In a robot joint's brake, a slipping clutch needs a ring that presses a friction lining against a steel star and turns with the hub. The hub is 28 mm in diameter with two flats 26.4 mm apart. The lining, 28.5 mm inside and 35 mm outside, is bonded to the ring's front; a wave spring of up to 33 mm outside diameter pushes on its back with 400 N. That spring works at 1.8 mm height, and its stop on the hub lies 2.8 mm behind the lining. When the clutch slips, the ring passes 2.2 N m to the flats. It runs dry at up to 2,020 rpm, and 8,000 are needed a year.

The spring's stop leaves 2.8 mm and the spring takes 1.8, so the ring is 1 mm thick. That makes it a flat blank, and at 8,000 a year a die pays: one stroke gives the outline and the shaped bore.

The torque goes through the ends of the two flats, about 4.7 mm from their middles. There 2.2 N m becomes 2.2 / (2 x 0.0047) = 234 N on each 1 mm edge. Soft steel would slowly be dented and the ring would gain play, so I take C45 and harden it; blackening protects it a little.

The bore is 28.2 mm with flats 26.5 mm apart. That is 0.1 mm wider than the hub across the flats: the ring can follow the lining as it wears, but hardly rattles when the motor reverses. The outside is 35.2 mm and backs the whole lining.

The model, in CadQuery:

```python
"""Large pressure ring."""

import cadquery as cq

HUB_FLAT = 0.8
LINING_WIDE = 3.6
STAR_PLAY = 0.1
PRESSURE_RING = 1

journal = 25
hub_d = journal + 3
lining_r = hub_d / 2 + LINING_WIDE


def double_d(d, flats, thick):
    return (
        cq.Workplane("XY")
        .circle(d / 2)
        .extrude(thick)
        .intersect(cq.Workplane("XY").rect(flats, 2 * d).extrude(thick))
    )


result = (
    cq.Workplane("XY")
    .circle(lining_r)
    .extrude(PRESSURE_RING)
    .cut(double_d(hub_d + 2 * STAR_PLAY, hub_d - 2 * HUB_FLAT + STAR_PLAY, PRESSURE_RING))
)
```
